I'd like the body of a prosthetic thumb, which gives it its shape and takes the grip. 12 a year.

Datum is the thumb's hinge; x runs to the tip, y toward the fingers, z along the hinge. A metal bone ends in a wall at x = 14.5, and a bar 6 mm wide reaches on to x = 30. The bar's top is at z = 7, with M2 threads at x = 19 and 26. A motor, 13 x 34, starts at the wall on y = -10.5. Its six thin leads come out of its far end and must go back to the hand. The tip lies 103.5 mm out and takes up to 31 N in the y direction. A silicone glove goes over everything. Its web, between thumb and palm, has to fold. A nail is screwed on at x = 88, y = -6, from the +z side.

The motor takes up most of the thumb's root, so the body is a shell round it there and solid toward the tip. A bore of 13.6 mm lets the motor slide in, and about 2.5 mm of nylon is left beside its far end. Beyond it a slot 7 mm wide gives the leads room to turn back. They leave through a side opening, where two slits take a cable tie.

The body's end face bears on the bone's wall. In a grip the wall takes the push, and the two M2 screws take the pull that balances it. Their heads sit in counterbores over 1.5 mm of nylon.

On the palm side I cut everything away beyond y = 3.6, as far as x = 65. The web there is glove alone and can fold.

A smooth oval form with crossing cavities suits powder printing, and PA12 takes the nail's screw in a 1.7 mm pilot.

The part in CadQuery (millimetres):

```python
"""Thumb."""

import math
import cadquery as cq

CLEAR = {2: 2.4, 2.5: 2.9, 3: 3.4, 4: 4.5}
PILOT = 1.7  # for a thread-forming screw of 2 in nylon
FINGER_MOTOR = dict(d=13, l=34, nose=8, pitch=0.75, shaft=3, reach=22)
MOTOR_WALL = 4
SMALL_SET = dict(m=0.5, teeth=28, d=7, bore=3, wall=-10.5, thrust=(8, 3.5), start=-3.8, end=3.7, nose=4.2, post=(5.05, 7.3), bush=4.5, face=4, boss=8, long=8.6, shaft=5)
THUMB_ROWS = [(-31, -26, -16, -5, 5), (-19, -26, 1, -11, 11), (0, -23.5, 15, -14, 14), (20, -22, 13, -12, 12), (40, -20.5, 6.5, -10, 10), (60, -19, 2.5, -9, 9),
              (78, -15.5, 2.5, -8.5, 8.5), (90, -13, 3.5, -7.5, 7.5), (98, -10.5, 3.5, -6, 6), (102, -7.5, 2, -4, 4), (103.5, -5, 0, -2, 2)]
THUMB_SCREWS = [(19, 0), (26, 0)]


def polar(r, angle):
    return r * math.cos(math.radians(angle)), r * math.sin(math.radians(angle))


def circle(pcd, count, start=0):
    return [polar(pcd / 2, start + k * 360 / count) for k in range(count)]


def block(x0, x1, y0, y1, z0, z1):
    return cq.Workplane("XY", origin=(x0, y0, z0)).box(x1 - x0, y1 - y0, z1 - z0, centered=False)


def pins(d, start, end, at):
    return cq.Workplane("XY", origin=(0, 0, start)).pushPoints(at).circle(d / 2).extrude(end - start)


def lofted(rows):
    """A smooth body along X through rows (x, y0, y1, z0, z1), each a full oval."""
    sections = []
    for x, y0, y1, z0, z1 in rows:
        wide, high = y1 - y0, z1 - z0
        points = [(u * wide * (1 + 0.07 * (i % 2)), v * high * (1 + 0.07 * (i % 2))) for i, (u, v) in enumerate(circle(1, 8, 180))]
        plane = cq.Workplane("YZ", origin=(x, (y0 + y1) / 2, (z0 + z1) / 2))
        sections.append(plane.spline(points, periodic=True, makeWire=True).val())
    return cq.Workplane(obj=cq.Solid.makeLoft(sections))


def centres(gears):
    return (gears["m"] * gears["teeth"] + gears["d"]) / 2


THUMB_CHEEK = 7
THUMB_NAIL = (88, -6)
THUMB_WIRES = (20, -1)
THUMB_TIE = -7

face, worm = MOTOR_WALL - SMALL_SET["wall"], -centres(SMALL_SET)

motor = cq.Workplane("YZ", origin=(face, worm, 0)).circle((FINGER_MOTOR["d"] + 0.6) / 2).extrude(FINGER_MOTOR["l"] + 1)
leads = block(face, face + FINGER_MOTOR["l"] + 14, -15, 0, -3.5, 3.5).edges("|Z").fillet(4)
wires = block(0, THUMB_WIRES[0] + 3, THUMB_WIRES[1] - 2, THUMB_WIRES[1] + 2, -20, 0).edges("|Z").fillet(1.9)

thumb = (
    lofted(THUMB_ROWS)
    .cut(block(-40, face, -40, 40, -20, 20))  # bears on the motor's wall in a grip
    .cut(motor)
    .cut(block(0, 30.3, -9, 4.3, -3, THUMB_CHEEK))
    .cut(leads)  # the leads turn here
    .cut(wires)
)
for x in (THUMB_WIRES[0] - 2.2, THUMB_WIRES[0] + 2.2):  # for a cable tie
    thumb = thumb.cut(block(x - 0.7, x + 0.7, THUMB_WIRES[1], 10, THUMB_TIE - 1.6, THUMB_TIE + 1.6))
thumb = (
    thumb
    .cut(block(0, 65, 3.6, 30, -20, 20))  # the web is glove alone, and folds in the key grip
    .cut(pins(4.4, THUMB_CHEEK + 1.5, 20, THUMB_SCREWS))
    .cut(pins(CLEAR[2], 0, 20, THUMB_SCREWS))
    .cut(pins(PILOT, 0, 20, [THUMB_NAIL]))
)

result = thumb
```
